The deck of a travelling robot carriage is welded to two long box tubes, whose four ends are open. Close them, so that water, grinding dust and fingers stay out. That makes 1,200 closures a year.

The tubes are S235, 120 wide and 100 high, with a 12 mm wall and 20 mm outer corner radius, sawn square. The deck plate lies on their top face and runs at least 16 mm past their ends; nothing may stick out beyond it. The tubes are welded into the deck before painting, and the closure is painted with them. It carries no load.

Nothing loads this part, so it only has to cover the hole and be quick to fix. The tube is already going through welding, so a flat S235 plate welded on the end face needs no thread or seal.

I make it 116 × 96 mm, 2 mm inside the tube's outline all round. That leaves a ledge for the weld bead, and a plate placed slightly off still does not overhang. It overlaps the 12 mm wall by 10 mm. The corners have an 18 mm radius, so the ledge runs evenly round the tube's 20 mm corners.

It is 6 mm thick, well inside the 16 mm under the deck's edge. Laser cutting gives the whole outline, and tumbling takes the burr off before welding.

The part in CadQuery (millimetres):

```python
"""Tube cap."""

import cadquery as cq

DECK_TUBE = (120, 100, 12, 20)
CAP_T = 6

w, h = DECK_TUBE[0] / 2 - 2, DECK_TUBE[1] / 2 - 2

result = (
    cq.Workplane("XY")
    .rect(2 * w, 2 * h)
    .extrude(CAP_T)
    .edges("|Z")
    .fillet(DECK_TUBE[3] - 2)
)
```
